**Support for a robot's water pipe**

A stainless feed pipe, 88.9 mm outside and 3.2 mm thick, runs level over the deck to a hose coupling. Near that end it needs a support, or the dragged hose would bend it.

- The support stands on a stainless foot plate, 176 mm across the pipe and 56 mm along it. The pipe's centre is 49 mm above the plate.
- Screws hold the plate 66 mm to each side of the pipe. Their heads are 18 mm across and need a key from above.
- The hose pulls with 1 kN along the pipe and loads the support with up to 1.5 kN sideways, both at the pipe's centre.
- Always wet, often with dirty or salt water.
- It is joined to pipe and plate for good.
- 40 a year.

A single upright plate with a round seat is the simplest thing that holds a pipe at a set height. Stainless 304 matches pipe and foot, so all three can be welded together and left unpainted. Salt water does pit it, first in crevices and on the heat tint beside welds, so the welds are pickled and the support is rinsed with fresh water after every job with salt water. The laser cuts it from 8 mm plate.

It is 104 mm wide, which leaves 5 mm to the screw heads. Sideways, 1.5 kN × 49 mm on that width is only 5 MPa. Along the pipe the plate is weak: if it took the whole 1 kN alone, its foot would see 49 N m and 44 MPa. That sets the thickness.

The seat is cut to 89.1 mm, 0.1 mm larger than the pipe all round. The plate ends 12 mm below the pipe's centre, so the pipe drops in from above, and the horns are still about 10 mm wide just below their rounded tips. Under the pipe 4.5 mm of plate remains.

CAD program (OpenSCAD, mm):

```openscad
// Pipe saddle. The pipe runs along y, with its centre at x = 0, z = 705; the foot plate's top is at z = 656.

$fn = 192;

DECK_TOP = 650;
PEDESTAL_T = 6;
PIPE_D = 88.9;
PIPE_Z = 705;
SADDLE_T = 8;

SADDLE_W = 104;
SADDLE_TOP = PIPE_Z - 12;
CORNER_R = 4;

// Plate with rounded top corners, drawn in x and z
module outline() {
    foot = DECK_TOP + PEDESTAL_T;
    hull() {
        translate([-SADDLE_W / 2, foot])
            square([SADDLE_W, SADDLE_TOP - CORNER_R - foot]);
        for (side = [-1, 1])
            translate([side * (SADDLE_W / 2 - CORNER_R), SADDLE_TOP - CORNER_R])
                circle(r = CORNER_R);
    }
}

module saddle() {
    rotate([90, 0, 0])
        linear_extrude(height = SADDLE_T, center = true)
            difference() {
                outline();
                translate([0, PIPE_Z])
                    circle(d = PIPE_D + 0.2);
            }
}

saddle();
```
